Background: a lead screw pushes a calibration drawer in and out, and this part joins the screw's nut to the drawer's tray. It also meets the end stops.
- Tray: 2 mm sheet, its underside 78 mm above the floor plate. Two 4.5 holes, 72 apart, lie 22 from its rear edge, with screws from above. Take the point midway between them as x = 0; x counts to the right, seen from the drawer's front.
- Lead screw: level, square to the rear edge, at x = 0 and 43 below the tray.
- Nut: flange 22 across, its front face in the plane of the rear edge, body 10.2 across pointing forward, two M3 screws at x = ±8.
- A sheet flag for the end sensors is fixed to the rear face by two M4 screws at x = -44, 34 and 52 below the tray.
- Rubber buffers 15 across, on the screw's level, strike at x = 36 from behind and x = -36 from the front.
- Thrust: 75 N. 150 a year.

The thrust acts 43 mm below the tray, so this is a short cantilever in bending. I make it an angle of 3 mm DC01, cut by laser, bent once and powder coated. At 100 mm wide its section is 150 mm³, and 75 N × 40 mm / 150 gives 20 MPa.

The width comes from the buffers: they strike at 36 mm to either side and need flat sheet behind them. The upright is 59 mm high, which covers the buffers' lower edge and leaves 19 to the floor plate.

A 10.4 hole takes the nut's body with 0.1 of play all round, and the two M3 threads beside it hold the flange. A powder coat of 0.06 to 0.1 on the hole's wall would leave 0.04 of that play or none, so the hole and every thread are plugged for coating. The flag's M4 threads are also cut straight into the sheet; their ends stay clear of the front buffer.

The foot points forward under the tray and has holes for two clinch nuts, so the fitter turns the screws from above and holds nothing below. The nuts are pressed in before coating, as a coat would narrow their 5.4 holes to 5.28 or less and keep the shanks out.

The part in build123d (millimetres):

```python
"""Nut bracket, drawn upside down: z runs down from the tray's underside, and y runs forward from its rear edge. So UP points down and REAR points forward once it is fitted."""

import math
from collections import namedtuple
from build123d import *

PITCH = {2: 0.4, 3: 0.5, 4: 0.7, 5: 0.8, 6: 1, 8: 1.25, 12: 1.75}
CLEARANCE = {3: 3.4, 4: 4.5, 5: 5.5, 6: 6.6, 8: 9}
CLINCH = {3: (4.2, 6.3, 1.5), 4: (5.4, 7.9, 2)}  # self-clinching nuts: shank, body, height
SUNK_HEAD = 2.24  # ISO 10642 head over thread diameter
UP = (0, 0, 1)
DOWN = (0, 0, -1)
REAR = (0, 1, 0)
SHEET = 2
TRAY_Z = 80
LEAD_Z = 35
BRACKET_T = 3
DRAWER_FLAG_X = -56
Drilled = namedtuple("Drilled", "kind size at along depth blind pitch")


def holes(kind, size, points, along, depth, blind=False, pitch=None):
    """Holes of one kind: "clear", "sunk", "tapped" or "sunk and tapped" for a metric size, "plain" or "reamed" for a diameter."""
    return [Drilled(kind, size, Vector(p), Vector(along), depth, blind, pitch or PITCH.get(size)) for p in points]


def drill_size(hole):
    if hole.kind in ("clear", "sunk"):
        return CLEARANCE[hole.size]
    return round(hole.size - hole.pitch + 0.001, 1) if "tapped" in hole.kind else hole.size


def drill(*groups):
    """Cuts holes in the piece that is being built. Blind ones end in the drill's point."""
    cutters = []
    for hole in (hole for group in groups for hole in group):
        core = drill_size(hole) / 2
        r = hole.size / 2 if "tapped" in hole.kind else core
        head = SUNK_HEAD * hole.size / 2
        side = [(head, -0.3), (head, 0), (r, head - r)] if "sunk" in hole.kind else [(r, -0.3)]
        if not hole.blind:
            side += [(r, hole.depth + 0.3), (0, hole.depth + 0.3)]
        elif hole.kind == "tapped":
            bottom = hole.depth + 3 * hole.pitch
            side += [(r, hole.depth), (core, hole.depth), (core, bottom), (0, bottom + 0.6 * core)]
        else:
            side += [(r, hole.depth), (0, hole.depth + 0.6 * r)]
        cutters.append(turn([(0, -0.3), *side], Mode.PRIVATE, Plane(hole.at, z_dir=hole.along)))
    add(cutters, mode=Mode.SUBTRACT)


def chamfered(profile):
    """The corners of a turned profile. A third number at a corner is its chamfer."""
    corners = []
    for before, corner, after in zip(profile[-1:] + profile, profile, profile[1:] + profile[:1]):
        if len(corner) == 2:
            corners.append(corner)
            continue
        for other in (before, after):
            share = corner[2] / math.dist(corner[:2], other[:2])
            corners.append((corner[0] + (other[0] - corner[0]) * share, corner[1] + (other[1] - corner[1]) * share))
    return corners


def turn(profile, mode=Mode.ADD, about=Plane.XY, rounded=False):
    """Revolves a profile of (radius, height) about a plane's normal. Its corners are chamfered, or rounded."""
    with BuildSketch(Plane(about.origin, x_dir=about.x_dir, z_dir=-about.y_dir)) as half:
        if rounded:
            add(outline(profile))
        else:
            Polygon(*chamfered(profile), align=None)
    return revolve(half.sketch, Axis(about.origin, about.z_dir), mode=mode)


def outline(corners):
    """A polygon. A third number at a corner is its radius."""
    if sum(a[0] * b[1] - a[1] * b[0] for a, b in zip(corners, corners[1:] + corners[:1])) < 0:
        corners = corners[::-1]
    with BuildSketch() as shape:
        Polygon(*[corner[:2] for corner in corners], align=None)
        for corner in corners:
            if len(corner) == 3:
                fillet(shape.vertices().sort_by_distance((*corner[:2], 0))[0], corner[2])
    return shape.sketch


def slab(corners, thickness, plane=Plane.XY, mode=Mode.ADD):
    return extrude(plane * outline(corners), thickness, dir=plane.z_dir, mode=mode)


Folded = namedtuple("Folded", "path width t")  # the sheet's middle line in (y, z), its width along x, and its thickness


def fold(sheet):
    """Sheet with square bends whose inside radius is its thickness."""
    points = [Vector(p) for p in sheet.path]
    normals = [Vector(a.Y - b.Y, b.X - a.X).normalized() for a, b in zip(points, points[1:])]
    faces = []
    for side in (1, -1):
        ends = [tuple(points[k] + normals[k] * side * sheet.t / 2)[:2] for k in (0, -1)]
        bends = [(*tuple(p + (a + b) * side * sheet.t / 2)[:2], sheet.t * (1 if a.cross(b).Z * side > 0 else 2)) for p, a, b in zip(points[1:], normals, normals[1:])]
        faces += [ends[0], *bends, ends[1]][::side]
    slab(faces, sheet.width, Plane.YZ.offset(-sheet.width / 2))


def folded(sheet, *groups):
    """A bent piece with its holes."""
    with BuildPart() as piece:
        fold(sheet)
        drill(*groups)
    return piece.part


def nut_holes(size, points, along, t=SHEET):
    """Holes for clinch nuts, entered from the screw's side."""
    return holes("plain", CLINCH[size][0], points, along, t)


def face_holes(kind, size, points, depth=SHEET):
    return holes(kind, size, [(x, 0, z) for x, z in points], REAR, depth)


def angle(height, width):
    return Folded([(30, BRACKET_T / 2), (BRACKET_T / 2, BRACKET_T / 2), (BRACKET_T / 2, height)], width, BRACKET_T)


NUT_BRACKET = angle(TRAY_Z - SHEET - LEAD_Z + 16, 100)
NUT_Z = TRAY_Z - SHEET - LEAD_Z
DRAWER_FLAG_HOLES = holes("clear", 4, [(x, 12, SHEET) for x in (-9, 9)], DOWN, SHEET)
NUT_BRACKET_HOLES = (face_holes("tapped", 3, [(x, NUT_Z) for x in (-8, 8)], BRACKET_T)
                     + face_holes("tapped", 4, [(DRAWER_FLAG_X + hole.at.Y, NUT_Z + hole.at.X) for hole in DRAWER_FLAG_HOLES], BRACKET_T))
NUT_BRACKET_NUTS = nut_holes(4, [(x, 22, 0) for x in (-36, 36)], UP, BRACKET_T)
NUT_SEAT = face_holes("plain", 10.4, [(0, NUT_Z)], BRACKET_T)

result = folded(NUT_BRACKET, NUT_BRACKET_HOLES, NUT_BRACKET_NUTS, NUT_SEAT)
```
